The left rear arm of a quadcopter is a channel, open below, and this piece closes it. Datum: hinge axis, x to the motor, y to the nose, z up from the underside of the hinge eye.

The arm's lower edge is at z 1.2: eye radius 6.5, beam 8.2 wide, round pod of radius 9.8 at (74.9, -2). Its 7.6 hub comes down to z 0. Bosses for 1.4 screws stand at (20.5, 0) and (55, 0), z 1.2. Three M1.6 x 4 screws, evenly spaced on a 9 circle with one toward +x, come up through this piece and the pod's floor, whose underside is z 3, into the motor at z 4.

A lens with a 16.8 x 5.5 flange sits at x 33, facing down through an opening for its 12 x 3 face; its flange rests at z -0.2.

The body's ribs push up on the eye with 21 N, 6 behind the pin. Within 16 of the hinge nothing may hang below z 0; further out 2 mm is free. At both ends of the arm's swing this piece's side edges, flush with the arm's, meet the body as its stops. Yearly need: 100,000.

The eye end takes 21 N on a small area and the motor screws clamp through the pod end, so I choose PA6-GF30, moulded, for stiffness in a thin plate.

Round the hinge the cover is a flat 1.2 plate with a 7.8 hole for the hub. From x 16.5 outward I use the free height and drop the underside by 1.2. That makes room for the lens and for sunk screw heads. Most of the thicker part is cored from above to a 1.0 floor, which saves mass and limits sink. Blocks 8 and 7 long round the two arm screws stay 2.4 thick, to house the heads; a slight sink mark there does no harm.

The lens lies in a 17 x 5.7 tray with a 12.2 x 3.2 window, so it goes in from inside and can't fall out.

Under the motor, three 5.6 tubes rise to z 3 and meet the pod's floor. Without them, tightening the screws would bend the cover into the hollow pod. The heads bear at z 1.8, so a 4 mm screw reaches 1.8 into the motor.

The model, in CadQuery:

```python
"""Rear cover left: the right one, mirrored."""

import math
import cadquery as cq

WALL = 1.0
DRAFT = 1.0
SLOPE = math.tan(math.radians(DRAFT))
PLAY = 0.2
CLEAR_D = 1.6
WELL_D = 3.1
SEAT = 1.2
EYE_R = 6.5
HUB_D = 7.6
BEAM_HALF, COVER_T = 4.1, 1.2
REAR_MOTOR = (74.9, 2)
REAR_FLARE = 10
REAR_ARM_SCREWS = (20.5, 55)
REAR_SEAT_Z = COVER_T - WALL  # where their heads bear
MOTOR_SEAT_Z = 1.8
MOTOR_CLEAR_D = 1.8
MOTOR_WELL_D = 3.5
MOTOR_TUBE_D = 5.6
POD_R = 9.8
MOTOR_Z = 4
KEEL_X, KEEL_DROP = 16.5, 1.2  # the step under a rear arm
LAMP_X = 33
LAMP_L = 14
LAMP_W = 5.2
MOTOR_BOLT_R, MOTOR_BOLTS = 4.5, (0, 120, 240)  # M1.6 on a 9 circle


def drafted(x0, x1, width, root, tip):
    """A pocket that has this outline at z = tip and widens toward z = root."""
    spread = 2 * abs(tip - root) * SLOPE
    return (
        cq.Workplane("XY", origin=((x0 + x1) / 2, 0, root))
        .rect(x1 - x0 + spread, width + spread)
        .workplane(offset=tip - root)
        .rect(x1 - x0, width)
        .loft(ruled=True)
    )


def post(x, y, d, root, tip, slope=SLOPE * 0.6):
    """A round boss or cored hole of diameter d at z = tip, widening toward z = root."""
    length = abs(tip - root)
    return cq.Solid.makeCone(
        d / 2 + length * slope, d / 2, length, cq.Vector(x, y, root), cq.Vector(0, 0, tip - root)
    )


def bore(x, y, d, z0, z1):
    return cq.Solid.makeCylinder(d / 2, z1 - z0, cq.Vector(x, y, z0))


def corners_at(x):
    return lambda edge: abs(edge.Center().x - x) < 0.01


def rounded(length, width, r):
    return cq.Sketch().rect(length, width).vertices().fillet(r)


low = -KEEL_DROP
floor = low + WALL
motor_x, motor_y = REAR_MOTOR
beam_end = motor_x - 4
motor_screws = [
    (
        motor_x + MOTOR_BOLT_R * math.cos(math.radians(angle)),
        motor_y + MOTOR_BOLT_R * math.sin(math.radians(angle)),
    )
    for angle in MOTOR_BOLTS
]

beam = (
    cq.Workplane("XY")
    .polyline(
        [
            (-EYE_R, -EYE_R),
            (1.5, -EYE_R),
            (REAR_FLARE, -BEAM_HALF),
            (beam_end, -BEAM_HALF),
            (beam_end, BEAM_HALF),
            (REAR_FLARE, BEAM_HALF),
            (1.5, EYE_R),
            (-EYE_R, EYE_R),
        ]
    )
    .close()
    .extrude(COVER_T)
    .edges("|Z").filter(corners_at(-EYE_R)).fillet(6.3)
    .edges("|Z").filter(corners_at(1.5)).fillet(6)
    .edges("|Z").filter(corners_at(REAR_FLARE)).fillet(3)
    .faces("<Z").edges().chamfer(0.35)
)

keel = (
    cq.Workplane("XY", origin=(KEEL_X, 0, low))
    .box(beam_end - KEEL_X, 2 * BEAM_HALF, COVER_T - low, centered=(False, True, False))
    .faces("<Z").edges().chamfer(0.5)
)

pod = (
    cq.Workplane("XY", origin=(motor_x, motor_y, low))
    .circle(POD_R)
    .extrude(COVER_T - low)
    .faces("<Z").edges().chamfer(0.6)
)

# cored out, with a seat and a window for the lens
lamp_tray = drafted(
    LAMP_X - (LAMP_L + 3) / 2, LAMP_X + (LAMP_L + 3) / 2, LAMP_W + 0.5, COVER_T + 1, floor
)
window_l, window_w = LAMP_L - 2 + PLAY, 3 + PLAY
spread = (COVER_T - low) * SLOPE
window = (
    cq.Workplane("XY", origin=(LAMP_X, 0, low))
    .placeSketch(
        rounded(window_l, window_w, 1),
        rounded(window_l + 2 * spread, window_w + 2 * spread, 1 + spread).moved(
            cq.Location(cq.Vector(0, 0, COVER_T - low))
        ),
    )
    .loft(ruled=True)
)

right = (
    beam.union(keel)
    .union(pod)
    .cut(lamp_tray)
    .cut(drafted(LAMP_X + 10, REAR_ARM_SCREWS[1] - 3.5, 5.7, COVER_T + 1, floor))
    .cut(drafted(REAR_ARM_SCREWS[1] + 3.5, motor_x - 5, 5.7, COVER_T + 1, floor))
    .cut(post(motor_x, motor_y, 2 * (POD_R - 1.3), COVER_T + 1, floor))
    .cut(window)
)

for x, y in motor_screws:
    right = right.union(post(x, y, MOTOR_TUBE_D, floor, MOTOR_Z - WALL))

mouth = low - 0.1
for x in REAR_ARM_SCREWS:
    right = right.cut(post(x, 0, WELL_D, mouth, REAR_SEAT_Z))
    right = right.cut(bore(x, 0, CLEAR_D, REAR_SEAT_Z, REAR_SEAT_Z + SEAT + 0.5))
for x, y in motor_screws:
    right = right.cut(post(x, y, MOTOR_WELL_D, mouth, MOTOR_SEAT_Z))
    right = right.cut(bore(x, y, MOTOR_CLEAR_D, MOTOR_SEAT_Z, MOTOR_SEAT_Z + 2 * WALL))

right = right.cut(bore(0, 0, HUB_D + PLAY, low, COVER_T + 1))

result = right.mirror("XZ")
```
